Cartons drift sideways on an infeed conveyor, and a rail along each edge of the lane keeps them in line. Design the rail. Three horizontal rods hold it from behind, each with an M6 thread in its end, at 0, 465 and 935 mm along the lane; all three sit 55 above the rollers and can be set in or out.

The lane's free end, where cartons come in, lies 1,145 from the first rod. Guidance should start within 30 mm of there and run at least 1.1 m. Cartons are 200 to 300 high and up to 9 kg, and push sideways with about 30 N. They shouldn't move the rail by more than 5 mm. Both infeeds of a cell have two rails, so we need 160 a year.

The push is small, so a stock flat bar will do: 6061-T6, 30 x 8, sawn to 1,250 and powder coated. Three 6.6 mm holes, drilled and countersunk in a jig, match the rods at 465 and 470 apart.

The bar bends about its thin side, with I = 30 x 8³ / 12 = 1,280 mm⁴. Halfway between two rods 30 N moves it by 30 x 470³ / (48 x 69,000 x 1,280) = 0.7 mm. The soft spot is the end where cartons arrive, which hangs 197.5 past the last rod; there it gives about 3 mm, within the 5 allowed. That end stops 12 mm short of the lane's, and the other reaches 117.5 past the first rod.

In plain holes, M6 cap heads would stand 6 mm out on the carton side. Setting the rails 12 mm wider between them would make room for the heads, but a carton that slides along the bar would still run its leading corner into the next one. So the three holes are countersunk on the carton side, at 90° to 13.7 mm across, for M6 x 20 countersunk screws, whose heads sit just below the face and whose threads reach 12 mm into the rods. That goes 3.6 mm deep and leaves 4.4 mm of the bar under the heads.

The part in FreeCAD (millimetres):

```python
"""Guide rail. x = 0 is the middle of the bar, 507.5 from the first rod, and +x runs toward the lane's free end; z = 0 is the back, which lies on the rods. GUIDE_AT gives the rods from the lane's middle."""

import FreeCAD as App
import Part
from FreeCAD import Vector

THREADS = {3: (0.5, 3.4, 5.5, 2.5), 4: (0.7, 4.5, 7, 3), 5: (0.8, 5.5, 8.5, 4), 6: (1, 6.6, 10, 5), 8: (1.25, 9, 13, 6), 10: (1.5, 11, 16, 8), 12: (1.75, 13.5, 18, 10), 16: (2, 17.5, 24, 14), 20: (2.5, 22, 30, 17)}


def drilled(places, d, depth):
    return [Part.makeCylinder(d / 2, depth, place - Vector(0, 0, depth)) for place in places]


def countersunk(places, d):
    """A cone of 90 degrees, d across at the face."""
    return [Part.makeCone(0, d / 2, d / 2, place - Vector(0, 0, d / 2)) for place in places]


GUIDE_AT = (-45, 420, 890)
GUIDE_RAIL = (1250, 30, 8)
GUIDE_SINK = 13.7  # keeps M6 countersunk heads below the face that cartons slide along
GUIDE_MIDDLE = (GUIDE_AT[0] + GUIDE_AT[2]) / 2 + 40


def guide_rail_cuts():
    holes = [Vector(x - GUIDE_MIDDLE, 0, GUIDE_RAIL[2]) for x in GUIDE_AT]
    return drilled(holes, THREADS[6][1], GUIDE_RAIL[2]) + countersunk(holes, GUIDE_SINK)


def make_guide_rail():
    length, width, thickness = GUIDE_RAIL
    rail = Part.makeBox(length, width, thickness, Vector(-length / 2, -width / 2, 0))
    for tool in guide_rail_cuts():
        rail = rail.cut(tool)
    return rail.removeSplitter()


result = make_guide_rail()
Part.show(result)
```
